Cables and hoses reach the laser head through a drag chain that stands up as a loop. One end is held by the saddle, the other by the head slide, which rises and falls in front of it. We want one support that serves both ends: two a machine, 400 a year.

- The seats on saddle and slide are upright, face away from each other and lie 90 mm apart. Each has two M6 threads, one 40 mm above the other.
- The loop needs its two holding faces 193 mm apart.
- Heights over the lower M6 thread: the chain's fixed end has two M5 screws at 247 mm, and its moving end two at 327 mm. Both pairs are 55 mm apart.
- On the saddle, the support also carries a light roof shutter by two M4 screws, 44 mm apart, at 291 mm.
- The lines need a tie point with an M6 stud below the chain's end.

The chain weighs 1.8 kg. The saddle darts sideways at up to 1 m/s.

The holding faces must stand 193 - 90 = 103 mm further apart than the seats. Shared equally, that is 51.5 mm a side, so the same piece fits both ends, turned round. It is a strip of 4 mm sheet with a 47.5 mm crank.

The foot runs straight for 110 mm and takes two M6 screws. Above the crank, a flat 200 mm long holds everything else: threads for the chain's fixed end, clearance holes for the moving end's screws, threads for the shutter, and one for the cable tie. Each copy uses only the holes it needs. That costs a few seconds of laser time and the tapping of five idle threads a machine, and saves a second part number.

The strip is 80 mm wide, and this width lies along the saddle's sideways travel. Its quick starts and stops therefore bend the mast in its stiff direction.

S235 sheet is laser-cut, tapped and bent, which needs no special tools, then powder coated.

The model, in build123d:

```python
"""Chain mast.

The origin is the middle of the foot's lower edge, on the seat; y is up, and z points away from the seat.
The lower M6 screw, from which the brief measures heights, is at y = 18.
"""

from collections import namedtuple
from build123d import *

Screws = namedtuple("Screws", "kind d length way points")
CAP = "Cap screw"
BUTTON = "Button screw"
TAPPING = "Tapping screw"
UP = (0, 0, 1)
DOWN = (0, 0, -1)
RIGHT = (1, 0, 0)


def both(half, middle=0):
    return (middle - half, middle + half)


def grid(xs, ys, zs=0):
    xs, ys, zs = [v if isinstance(v, (list, tuple)) else [v] for v in (xs, ys, zs)]
    return [(x, y, z) for x in xs for y in ys for z in zs]


def facing(way, *points):
    """Places at the points, each with its z along the way."""
    return [Plane(point, z_dir=way).location for point in points]


SHEET = 2
ALONG_X = Plane.YZ.location  # a piece's z along x, its y up
G_EIGHTH, G_QUARTER, G_HALF = 9.73, 13.16, 20.96  # ISO 228
ST = 4.8
ST_PILOT = 4
GLAND_D = 20  # cable gland M20 x 1.5
PITCH = {4: 0.7, ST: 1.6, 5: 0.8, 6: 1, 8: 1.25, 10: 1.5, 12: 1.75, 16: 2, GLAND_D: 1.5, 30: 3.5, G_EIGHTH: 0.907, G_QUARTER: 1.337, G_HALF: 1.814}
CLEARANCE = {4: 4.5, ST: 5.5, 5: 5.5, 6: 6.6, 8: 9, 10: 11, 12: 13.5, 16: 17.5}
BLOCK_H = 45
MOUNT_STUD = Screws(CAP, 6, 8, UP, [(0, 0, 0)])
Chain = namedtuple("Chain", "width height radius link")
Y_CHAIN, HEAD_CHAIN, CHAIN_WALL = Chain(145, 50, 125, 56), Chain(95, 50, 125, 56), 7.5
CHAIN_END_T = 6
CHAIN_END_GAP = 1
CHAIN_END_HOLE = 15
COLUMN = (140, 140, 8)
COLUMN_X = -250
COLUMN_FACE = COLUMN_X + COLUMN[0] / 2
PORTAL_TOP = 1950
CROSSBEAM = (160, 250, 8)
CROSSBEAM_FACE, CROSSBEAM_Z = COLUMN_FACE + CROSSBEAM[0], PORTAL_TOP - CROSSBEAM[1] / 2
SADDLE_T = 25
X_PAD_T = 15
SADDLE_AT = Pos(CROSSBEAM_FACE + X_PAD_T + BLOCK_H, 0, CROSSBEAM_Z) * ALONG_X  # saddle and slide: x across, y up, z from the saddle toward the slide
SLIDE_T = 20
SLIDE_AT = Pos(0, 0, SADDLE_T + BLOCK_H)
CHAIN_TOP, CHAIN_RUNS, MAST_T, MAST_CRANK = 2640, (280, 280), 4, 47.5
LOOP_IN, LOOP_OUT = both(HEAD_CHAIN.height / 2, HEAD_CHAIN.radius)
Z_CHAIN_AT = Pos(0, CHAIN_TOP - CROSSBEAM_Z - LOOP_OUT, LOOP_IN - MAST_CRANK - MAST_T) * Rot(0, 0, 90)
MAST = [(0, 0), (110, 0), (170, MAST_CRANK), (370, MAST_CRANK)]
FIXED_MAST_AT, MOVING_MAST_AT = Pos(0, 140, 0) * Rot(0, 180, 0), Pos(0, 55, SLIDE_T)
MAST_SCREWS = Screws(CAP, 6, 16, UP, grid(0, (18, 58), MAST_T))
MAST_MOUNT = Pos(0, 200, MAST[-1][1] + MAST_T) * Rot(0, 0, -90)
HOOD_TOP = 2303
LOOP_X = (SADDLE_AT * Z_CHAIN_AT).position.X
SHUTTER_AT = Pos(LOOP_X, 0, HOOD_TOP - 5)
SHUTTER_SCREWS = Screws(BUTTON, 4, 5, RIGHT, grid(MAST_T + SHEET - LOOP_IN, both(22), -24))
CUT = Mode.SUBTRACT
LOW = (Align.CENTER, Align.CENTER, Align.MIN)


def disc(diameter, z0, z1, at=((0, 0),), mode=Mode.ADD):
    """A cylinder from z0 to z1 at each place."""
    with Locations(*at), Locations((0, 0, min(z0, z1))):
        Cylinder(diameter / 2, abs(z1 - z0), align=LOW, mode=mode)


def bore(diameter, z0, z1, at=((0, 0),)):
    disc(diameter, z0, z1, at, CUT)


def prism(sketch, axis, start, end, mode=Mode.ADD):
    """Extrudes a sketch in (y, z) along X, in (x, z) along Y, or in (x, y) along Z."""
    low, high = sorted((start, end))
    plane = {"X": Plane.YZ.offset(low), "Y": Plane.XZ.offset(-high), "Z": Plane.XY.offset(low)}[axis]
    extrude(plane * sketch, high - low, dir=plane.z_dir, mode=mode)


def outline(corners):
    """A polygon of (u, v) or (u, v, radius)."""
    with BuildSketch() as sketch:
        Polygon(*[c[:2] for c in corners], align=None)
        for corner in corners:
            if len(corner) > 2:
                fillet(sketch.vertices().sort_by_distance((*corner[:2], 0))[0], corner[2])
    return sketch.sketch


def folded(path, thick=SHEET, radius=None):
    """The section of a bent sheet: the path of (u, v) or (u, v, inside radius) is one face, and the metal lies to its left."""
    points, insides = [Vector(*p[:2]) for p in path], [p[2] if len(p) > 2 else radius or thick for p in path]
    lefts = [Vector(a.Y - b.Y, b.X - a.X).normalized() for a, b in zip(points, points[1:])]
    face, back = [], []
    for point, inside, before, after in zip(points, insides, lefts[:1] + lefts, lefts + lefts[-1:]):
        other, turn = point + (before + after) * (thick / (1 + before.dot(after))), before.cross(after).Z
        radii = ((), ()) if abs(turn) < 1e-9 else ((inside + thick,), (inside,))[:: 1 if turn > 0 else -1]
        face.append((point.X, point.Y, *radii[0]))
        back.append((other.X, other.Y, *radii[1]))
    return outline(face + back[::-1])


def seats(screws, place=Location()):
    return [place * seat for seat in facing(screws.way, *screws.points)]


def drill(screws, place=Location()):
    """Clearance holes; place: where the screws' frame lies in the piece."""
    bore(CLEARANCE[screws.d], -screws.length, 0, seats(screws, place))


def tap(screws, place=Location(), past=None):
    """Tapped or pilot holes, to three pitches past the screws' tips if not given."""
    bore(ST_PILOT if screws.kind == TAPPING else screws.d, -screws.length - (past or 3 * PITCH[screws.d]), 0, seats(screws, place))


def mount_holes(*places):
    """M6, for the studs of tie mounts."""
    for place in places:
        tap(MOUNT_STUD, place)


def chain_screws(chain, runs, inner=False):
    """Through the outer or the inner wall of the fixed end's bracket."""
    depth = (chain.height / 2 - CHAIN_WALL) * (1 if inner else -1)
    size = (TAPPING, ST, 16) if chain == Y_CHAIN else (BUTTON, 5, 12)
    return Screws(*size, DOWN if inner else UP, grid(20 - runs[0], both(chain.width / 2 - 20), depth - chain.radius))


def chain_end_at(chain, runs, inner=False):
    """The face of the moving end's bracket, over the outer or the inner wall of the last link."""
    return Pos(-runs[1], 0, chain.radius) * Rot(180 * inner, 0, 0) * Pos(0, 0, chain.height / 2 + CHAIN_END_GAP + CHAIN_END_T)


def chain_end_screws(chain):
    kind, d, length = (CAP, 6, 60) if chain == Y_CHAIN else (BUTTON, 5, 10)
    return Screws(kind, d, length, UP, grid(CHAIN_END_HOLE, both(chain.width / 2 - 20), length - CHAIN_END_T))


with BuildPart() as mast:
    prism(folded(MAST, MAST_T), "X", *both(40))
    drill(MAST_SCREWS)
    tap(chain_screws(HEAD_CHAIN, CHAIN_RUNS, True), FIXED_MAST_AT.inverse() * Z_CHAIN_AT)
    tap(SHUTTER_SCREWS, (SADDLE_AT * FIXED_MAST_AT).inverse() * SHUTTER_AT)
    drill(chain_end_screws(HEAD_CHAIN), (SLIDE_AT * MOVING_MAST_AT).inverse() * Z_CHAIN_AT * chain_end_at(HEAD_CHAIN, CHAIN_RUNS, True))
    mount_holes(MAST_MOUNT)

result = mast.part
```
